Main shell of a prosthetic thumb; it carries the grip from a soft pad to a metal frame.

Datum: the thumb's bend axis; x to the tip, y to the pad (mm).

- Frame foot: 9 wide, from x = 12 to 30, its face toward the pad at y = -2.2. Two M2 countersunk screws enter it at x = 16 and 21.5.
- Motor: 12 diameter, axis y = -11.2, from x = 13.5 to 55, with wires behind it. It must be reachable from the back.
- A separate lid closes the back above y = -15, up to x = 56. Its two 1.7 tapping screws stand at x = 19, z = ±7.7.
- Rubber sleeve: 1.2 thick, 25 x 23 outside, ending at x = 26 with an inner bead 0.8 high and 1.6 wide. It should lie flush.
- Pad: flat back through (71, -4.2), sloping -8 degrees, from 16 behind that point to the tip; key 10 x 4 and 1.2 deep.
- Up to 35 N square on the middle of the pad and 45 N sideways, where the thumb's clutches slip.
- 300 a year.

The housing is a hollow skin with bosses, a channel and a groove, so it is printed in PA12 and painted.

Its walls are 1.7 mm. The neck starts at 3 mm, because the sleeve's seat takes 1.25 mm of it and the bead's groove 1.9 mm. That still leaves 1.1 mm under the groove, and the sleeve ends flush with the skin.

The pad's 35 N pries the housing over the front end of the foot: 35 × 41 = 1,435 N mm, or about 75 N on the rear M2 screw. The foot therefore lies in a close channel on a solid bed. The channel's sides are 1.5 mm deep and hold it from x = 13.4 to 29, so that they, and not the screws, stop a side load from turning the housing once their gap of 0.1 mm closes. Sides from x = 25 to 29 alone would be too short: 45 × 44 = 1,980 N mm would put about 144 N sideways on the rear screw. Beyond x = 62 the thumb is solid behind the pad.

The back is open down to y = -15 for the motor and its wires. Two bosses beside the motor have 1.35 mm pilots for the lid's screws. A pocket locates the pad's key, and a shallow recess marks a nail.

The model, in CadQuery:

```python
"""Thumb housing."""

import math
import cadquery as cq

THUMB = [  # from the bend axis along the thumb, Y toward its pad
    (12, -23.5, 1.5, -11.5, 11.5, (2.4, 2.4), -11),
    (26, -23.5, 1.5, -11.5, 11.5, (2.4, 2.4), -11),
    (42, -22, -1, -10, 10, (2.4, 2.3), -11.5),
    (55, -21.5, -1.5, -9.7, 9.7, (2.5, 2.2), -11.5),
    (64, -18.5, 1, -10, 10, (2.6, 2.1), -9),
    (71, -15.5, 2.5, -9.5, 9.5, (2.5, 2.1), -6.5),
]
THUMB_LENGTH, THUMB_DROOP = 82, 0.3
CUFF_FROM, CUFF_TO = 22, 26  # along the thumb
SLEEVE_WALL = 1.2
SLEEVE_BEAD = 0.7
BEAD_WIDTH = 1.6
NECK_WALL = 3
MODULE = 0.7
WORM_PITCH_D = 8.4
TEETH = 20
DROP = (MODULE * TEETH + WORM_PITCH_D) / 2
MOTOR_D = 12
PAD_KEY = (10, 4, 1.2)
FRAME_END, FRAME_FOOT, FRAME_FOOT_WIDTH, FRAME_SCREWS = 30, -2.2, 9, (16, 21.5)
THUMB_WALL, COVER_Y, COVER_END, COVER_SCREW = 1.7, -15, 56, (19, 7.7)
THUMB_PAD = (71, -4.2, -8)


def polar(radius, angle):
    return radius * math.cos(math.radians(angle)), radius * math.sin(math.radians(angle))


def outline(y0, y1, z0, z1, back, palm, mid, count):
    """Evenly spaced points (y, z) round a superellipse, from the middle of its palm side."""
    fine = []
    for k in range(721):
        c, s = polar(1, k / 2)
        power, high = (2 / palm, y1 - mid) if c > 0 else (2 / back, y0 - mid)
        fine.append((mid + high * abs(c) ** power, (z0 + z1) / 2 + (z1 - z0) / 2 * math.copysign(abs(s) ** power, s)))
    run = [0]
    for a, b in zip(fine, fine[1:]):
        run.append(run[-1] + math.dist(a, b))
    points = []
    for k in range(count):
        s = run[-1] * k / count
        i = sum(r <= s for r in run) - 1
        t = (s - run[i]) / (run[i + 1] - run[i])
        points.append(tuple(a + (b - a) * t for a, b in zip(fine[i], fine[i + 1])))
    return points


def inset(points, wall):
    ways = [(b[0] - a[0], b[1] - a[1]) for a, b in zip(points[-1:] + points[:-1], points[1:] + points[:1])]
    return [(y - wall * dz / math.hypot(dy, dz), z + wall * dy / math.hypot(dy, dz)) for (y, z), (dy, dz) in zip(points, ways)]


def hoop(points):
    """A closed spline through the points, in two halves."""
    p, half = [cq.Vector(*q) for q in points] * 2, len(points) // 2
    way = lambda k: ((p[k + 1] - p[k - 1]) * 8 - (p[k + 2] - p[k - 2])) * (1 / 12)
    return cq.Wire.assembleEdges([
        cq.Edge.makeSpline(p[k:k + half + 1], tangents=[way(k), way(k + half)], parameters=list(range(half + 1)), scale=False)
        for k in (0, half)
    ])


def row_at(rows, x):
    """The row at x, on curves that pass through the given rows and never overshoot them."""
    flat = [(*r[:5], *r[5], r[6]) for r in rows]
    rates = [[(v - u) / (b[0] - a[0]) for u, v in zip(a, b)] for a, b in zip(flat, flat[1:])]
    slopes = [rates[0], *([2 * p * q / (p + q) if p * q > 0 else 0 for p, q in zip(a, b)] for a, b in zip(rates, rates[1:])), rates[-1]]
    k = min(max(sum(r[0] <= x for r in flat) - 1, 0), len(flat) - 2)
    h = flat[k + 1][0] - flat[k][0]
    t = (x - flat[k][0]) / h
    return [(1 + 2 * t) * (1 - t) ** 2 * a + t * (1 - t) ** 2 * h * p + t * t * (3 - 2 * t) * b + t * t * (t - 1) * h * q
            for a, b, p, q in zip(flat[k], flat[k + 1], slopes[k], slopes[k + 1])]


def body(rows, wall=0, step=4, count=24, dome=0, droop=0):
    """A smooth solid along X through the rows, less a wall. dome closes its far end."""
    steps = round((rows[-1][0] - rows[0][0]) / step)
    cuts = [row_at(rows, rows[0][0] + (rows[-1][0] - rows[0][0]) * k / steps) for k in range(steps + 1)]
    hoops = [[(x, y, z) for y, z in inset(outline(*sizes, count), wall)] for x, *sizes in cuts]
    x, _, _, z0, z1, _, _, mid = cuts[-1]
    last, centre = hoops[-1], (z0 + z1) / 2
    for angle in (18, 36, 52, 66, 77, 85) if dome else ():
        size, ahead = polar(1, angle)
        ahead *= dome - wall
        hoops.append([(x + ahead, mid + droop * ahead + (y - mid) * size, centre + (z - centre) * size) for _, y, z in last])
    return cq.Workplane(obj=cq.Solid.makeLoft([hoop(h) for h in hoops]))


def thumb_body(wall=0):
    return body(THUMB, wall, dome=THUMB_LENGTH - THUMB[-1][0], droop=THUMB_DROOP)


def block(x0, x1, y0, y1, z0, z1):
    return cq.Workplane().box(x1 - x0, y1 - y0, z1 - z0, centered=False).translate((x0, y0, z0))


def pad_seat(x, y, slope):
    """The face that a tip pad is bonded to; it looks toward the pad."""
    c, s = polar(1, slope)
    return cq.Plane(origin=(x, y, 0), xDir=(c, s, 0), normal=(-s, c, 0))


def pad_room(back):
    """What a tip pad takes of its finger, in the frame of its seat."""
    return (
        cq.Workplane("XZ")
        .polyline([(-back, 0), (20, 0), (20, 12), (-back - 7, 12)]).close()
        .extrude(15, both=True)
        .edges("|Y").edges(cq.selectors.NearestToPointSelector((-back, 0, 0)))
        .fillet(3)
    )


FRAME_BED = MOTOR_D / 2 + 0.2 - DROP
COVER_SCREWS = [(COVER_SCREW[0], COVER_Y - 1, side * COVER_SCREW[1]) for side in (1, -1)]


def neck_band(outer, inner, x0, x1):
    """A band round the thumb's neck, between two depths under its skin."""
    wires = [hoop([(x0, y, z) for y, z in inset(outline(*row_at(THUMB, CUFF_FROM)[1:], 24), depth)]) for depth in (outer, inner)]
    return cq.Workplane(obj=cq.Solid.extrudeLinear(wires[0], wires[1:], cq.Vector(x1 - x0, 0, 0)))


def thumb_shell():
    """Housing and cover in one: a grooved neck under the sleeve's cuff, a bed for the frame, bosses for the cover's screws."""
    start = THUMB[0][0]
    tip = (
        cq.Workplane("XY")
        .polyline([(COVER_END + 6, -30), (COVER_END + 6, -7), (COVER_END - 14, 0), (THUMB_LENGTH, 9), (THUMB_LENGTH, -30)]).close()
        .extrude(15, both=True)
    )
    room = (
        thumb_body(THUMB_WALL)
        .cut(neck_band(0, NECK_WALL, 0, CUFF_TO + 2))
        .cut(tip)
        .cut(block(start + 1.2, FRAME_END + 1.5, FRAME_FOOT, 9, -15, 15))
    )
    for x, _, z in COVER_SCREWS:
        for y, inner in ((-9, MOTOR_D / 2 + 0.2), (COVER_Y, 4.9)):
            room = room.cut(block(x - 2.6, x + 2.6, -25, y, *sorted((math.copysign(inner, z), 2 * z))))
    room = (
        room
        .cut(block(start + 1.2, FRAME_END - 1, FRAME_FOOT - 1.5, 9, -15, 15))  # the channel's sides, long enough to stop the housing from turning
        .union(block(start, FRAME_END + 0.5, FRAME_BED - 1, FRAME_FOOT, -FRAME_FOOT_WIDTH / 2 - 0.1, FRAME_FOOT_WIDTH / 2 + 0.1))  # a channel locates the frame's foot
        .union(block(start, start + 1.4, FRAME_BED - 1, FRAME_FOOT + 0.8, -FRAME_FOOT_WIDTH / 2 - 1, FRAME_FOOT_WIDTH / 2 + 1))
    )
    return (
        thumb_body()
        .cut(neck_band(-1, SLEEVE_WALL + 0.05, 0, CUFF_TO))
        .cut(neck_band(-1, SLEEVE_WALL + SLEEVE_BEAD, CUFF_TO - BEAD_WIDTH - 0.3, CUFF_TO))
        .cut(room)
    )


nail = (
    cq.Workplane("XZ", origin=(0, -25, 0))
    .center((COVER_END + 7 + THUMB_LENGTH - 3) / 2, 0)
    .rect(THUMB_LENGTH - 3 - (COVER_END + 7), 11)
    .extrude(-18)
    .edges("|Y").fillet(4.5)
    .cut(thumb_body(0.4))
)
seat = pad_seat(*THUMB_PAD)
key = cq.Workplane(seat).slot2D(PAD_KEY[0] + 0.2, PAD_KEY[1] + 0.2).extrude(-PAD_KEY[2] - 0.1)

housing = (
    thumb_shell()
    .cut(block(0, COVER_END, -30, COVER_Y, -15, 15))
    .cut(nail)
    .cut(cq.Workplane(obj=pad_room(16).val().moved(seat.location)))
    .cut(key)
)
housing = (
    housing
    .copyWorkplane(cq.Workplane("ZX", origin=(0, 0.3, 0)))
    .pushPoints([(0, x) for x in FRAME_SCREWS])
    .cskHole(2.2, 4.88, 90, depth=3)
)
housing = (
    housing
    .copyWorkplane(cq.Workplane("XZ", origin=(0, COVER_Y - 1, 0)))
    .pushPoints([(x, z) for x, _, z in COVER_SCREWS])
    .hole(1.35, 8)
)

result = housing
```
